Two upright plates form the long sides of an operating table's chassis and carry its column between four castors. Datum: floor under the column; x lengthwise, z up.

- Castor axes: x = −705 and 325; the wheels trail by 38 mm in any direction.
- Cross plates lie on top at z = 188, beyond x = −612 and x = 272.
- Column foot, z = 26 to 46: M8 screws at x = −140, −75, −10, 55, 120, z = 36.
- 20 mm shaft bushes at (−705, 168), (−428, 158), (325, 168).
- 10 mm stop pins 21.5 mm either side of x = −428, z = 153.3.
- M5 threads at (−580, 154), (−500, 154), (−360, 154), (−228, 88), (±110, 97).
- M8x1 switch at (−255, 103); its lead, with 12 mm of room, at (−255, 125).
- A moving casing comes down to z = 110 within x = ±155, with a 3 mm cover under it.
- Load per plate: 3.3 kN at the column, with a 1,000 N·m lengthwise moment.
- Cleaned with disinfectant; 600 a year.

The plate has to be high at the castors and low at the column, because the casing comes down to z = 110. A straight bar can't do both. I cut the whole profile from 20 mm S355 by laser, then drill and tap it in a jig and powder coat it with the chassis.

The middle runs from z = 26, level with the column foot's underside, to z = 107, which leaves 3 mm for the cover under the casing. Toward the long end the plate rises to a band 70 mm deep. Both ends step down to z = 188 to seat the cross plates.

The most stressed place is the neck beside the column at the short end, about 40 mm deep. The castor carries 2.1 kN, plus 1.0 kN from the moment, and its wheels can stand 173 mm away, which gives about 540 N·m there. Divided by 20 × 40²/6 = 5,330 mm³, that is 101 MPa. The inner corner there has a radius of only 8 mm, which can about double the stress, to some 200 MPa; S355 of this thickness yields at 345 MPa. The corner at the column's long end has the same 8 mm, but the plate is nearly twice as deep there. Large radii ease the other bends in the profile.

The part in FreeCAD (millimetres):

```python
"""Side plate. x and z run from the floor under the column; y = 0 is the middle of the plate's own thickness."""

from math import acos, cos, radians, sin, tan
import FreeCAD as App
import Part
from FreeCAD import Vector

Y = Vector(0, 1, 0)
SIDES = (-1, 1)
CASTOR_X = (-705, 325)
CAM_Z = 168
PEDAL = (-428, 158)
PEDAL_TILT = 33
BRAKE_LEVER = 28
BRAKE_SHAFTS = [(CASTOR_X[0], CAM_Z), PEDAL, (CASTOR_X[1], CAM_Z)]
STOP_REACH = 22  # two pins in each side plate stop the pedal shaft's levers, so that the tie bars never bear a foot's whole force
STOP_ANGLE = radians(PEDAL_TILT) + acos((13 - 8) / BRAKE_LEVER) - acos((13 + 5) / STOP_REACH)
PEDAL_STOPS = [(PEDAL[0] + s * STOP_REACH * sin(STOP_ANGLE), PEDAL[1] - STOP_REACH * cos(STOP_ANGLE)) for s in SIDES]
FRAME_T = 20
CROSS_Z = 188
FOOT_Z = 26
FOOT_T = 20
FOOT_SCREWS = [-140, -75, -10, 55, 120]
SIDE_PLATE = [(-725, 150, 8), (-672, 150, 20), (-652, 142, 20), (-305, 142, 120), (-208, FOOT_Z, 10), (174, FOOT_Z, 10), (240, 150, 60), (345, 150, 8), (345, CROSS_Z), (272, CROSS_Z), (272, 208),
              (215, 198, 50), (182, 155, 40), (174, 107, 8), (-176, 107, 8), (-225, 182, 60), (-285, 212, 60), (-612, 212), (-612, CROSS_Z), (-725, CROSS_Z)]
BRAKE_SWITCH, SWITCH_LEAD = (-255, 103), (-255, 125)
PAN_SCREWS = [(-580, 154), (-500, 154), (-360, 154), (-228, 88)]
SLEEVE_SCREWS, SLEEVE_SCREW_Z = (-110, 110), 97
CLEAR = {3: 3.4, 4: 4.5, 5: 5.5, 6: 6.6, 8: 9, 10: 11, 16: 17}


def closed_face(runs):
    """A face from runs of one point or of three (an arc), joined by straight lines."""
    edges = []
    for run, following in zip(runs, runs[1:] + runs[:1]):
        if len(run) == 3:
            edges.append(Part.Arc(*run).toShape())
        if (run[-1] - following[0]).Length > 1e-6:
            edges.append(Part.LineSegment(run[-1], following[0]).toShape())
    return Part.Face(Part.Wire(edges))


def outline(corners, y=0):
    """A face at y through corners (x, z), or (x, z, radius) where the corner is rounded."""
    points, runs = [Vector(c[0], y, c[1]) for c in corners], []
    for k, (corner, here) in enumerate(zip(corners, points)):
        if len(corner) == 2:
            runs.append([here])
            continue
        back, ahead = (points[k - 1] - here).normalize(), (points[(k + 1) % len(points)] - here).normalize()
        radius, half = corner[2], acos(max(-1, min(1, back.dot(ahead)))) / 2
        runs.append([here + back * (radius / tan(half)), here + (back + ahead).normalize() * (radius / sin(half) - radius), here + ahead * (radius / tan(half))])
    return closed_face(runs)


def side_plate(corners, thickness):
    """Extrudes an outline drawn in x and z evenly about y = 0."""
    return outline(corners, -thickness / 2).extrude(Y * thickness)


def cross_holes(points, diameter, width):
    """Holes along y at (x, z), through a piece of that width. In this plate the 5 mm holes are tapped M5 and the 8 mm hole M8x1; all others are plain."""
    return [Part.makeCylinder(diameter / 2, width, Vector(x, -width / 2, z), Y) for x, z in points]


holes = cross_holes(BRAKE_SHAFTS, 20, FRAME_T)
holes += cross_holes(PEDAL_STOPS, 10, FRAME_T)
holes += cross_holes([(x, FOOT_Z + FOOT_T / 2) for x in FOOT_SCREWS], CLEAR[8], FRAME_T)
holes += cross_holes(PAN_SCREWS + [(x, SLEEVE_SCREW_Z) for x in SLEEVE_SCREWS], 5, FRAME_T)
holes += cross_holes([BRAKE_SWITCH], 8, FRAME_T)
holes += cross_holes([SWITCH_LEAD], 12, FRAME_T)

result = side_plate(SIDE_PLATE, FRAME_T).cut(holes)
Part.show(result)
```
